450 A of welding current must pass from a cable lug into a torch's copper neck, and the same piece holds the torch. The neck is a 16 mm tube, brazed in. The lug is 28 mm wide and fixed by an M10 screw from above. The piece bolts to the front of an insulating clamp with two M6 screws parallel to the neck, 22 and 42 mm below its axis. The wire's end can be pushed sideways with 100 N, 273 mm in front of the clamp and 200 mm below the neck's axis. The torch enters bores of 300 mm, so the lug's seat may lie at most 40 mm above the neck's axis. Build 30 a year.

One block does both jobs. 30 x 30 mm bar gives the 28 mm lug a full seat, and 82 mm of it reach from 30 mm above the neck's axis to 10 mm below the lower screw.

The neck goes through a 16.15 mm bored hole, 30 mm long, with a chamfer at one end to feed the solder. That leaves a gap of 0.075 mm a side, and silver solder needs 0.05 to 0.15 mm to run through. A close sliding fit of 16.03 mm would leave it only 0.015 mm. Between lug and neck lie only 22 mm of brass, about 1.6 µΩ, so 450 A lose 0.3 W there. The M10 thread is 14 mm deep, which keeps its drilled hole out of the neck's bore.

The side push gives 100 N x 0.273 m = 27 N m. Over half the 30 mm width, the two M6 screws share 1.8 kN, and 11 mm of engaged thread in brass holds that. The push also acts 168 mm below the middle of the two screws and twists the block with 17 N m. They stand 20 mm apart, so each must hold 0.9 kN by friction. At a coefficient of 0.2 that takes 4.5 kN of preload, and a tightened M6 screw of class 8.8 gives about 9 kN.

C360 brass brazes to copper and taps cleanly. The block is sawn from square bar, so its four sides need no milling. Its top is a sawn end, and is milled flat, because the lug passes its 450 A there.

CAD program (CadQuery, mm):

```python
"""Torch terminal."""

import math
import cadquery as cq

PITCH = {3: 0.5, 4: 0.7, 5: 0.8, 6: 1, 8: 1.25, 10: 1.5, 12: 1.75, 16: 2, 20: 2.5}
LEAD_IN = 0.5
NECK_D = 16
TERMINAL, TERMINAL_AXIS, TERMINAL_BOLTS = (30, 30, 82), 30, [(0, -22), (0, -42)]


def blind_threads(body, plane, points, size, depth):
    return (
        body.copyWorkplane(plane)
        .pushPoints(points)
        .hole(size, depth)
        .copyWorkplane(plane)
        .pushPoints(points)
        .hole(round(size - PITCH[size] + 0.01, 1), depth + math.ceil(3 * PITCH[size]))
    )


width, length, height = TERMINAL
terminal = (
    cq.Workplane("XZ")
    .moveTo(0, TERMINAL_AXIS - height / 2)
    .rect(width, height)
    .moveTo(0, 0)
    .circle((NECK_D + 0.15) / 2)  # silver solder runs into 0.05 to 0.15 a side
    .extrude(-length)
    .faces(">Y")
    .edges("%CIRCLE")
    .chamfer(LEAD_IN)
)
terminal = blind_threads(terminal, cq.Workplane("XY", origin=(0, 0, TERMINAL_AXIS)), [(0, length / 2)], 10, 14)
terminal = blind_threads(terminal, cq.Workplane("XZ"), TERMINAL_BOLTS, 6, 14)

result = terminal
```
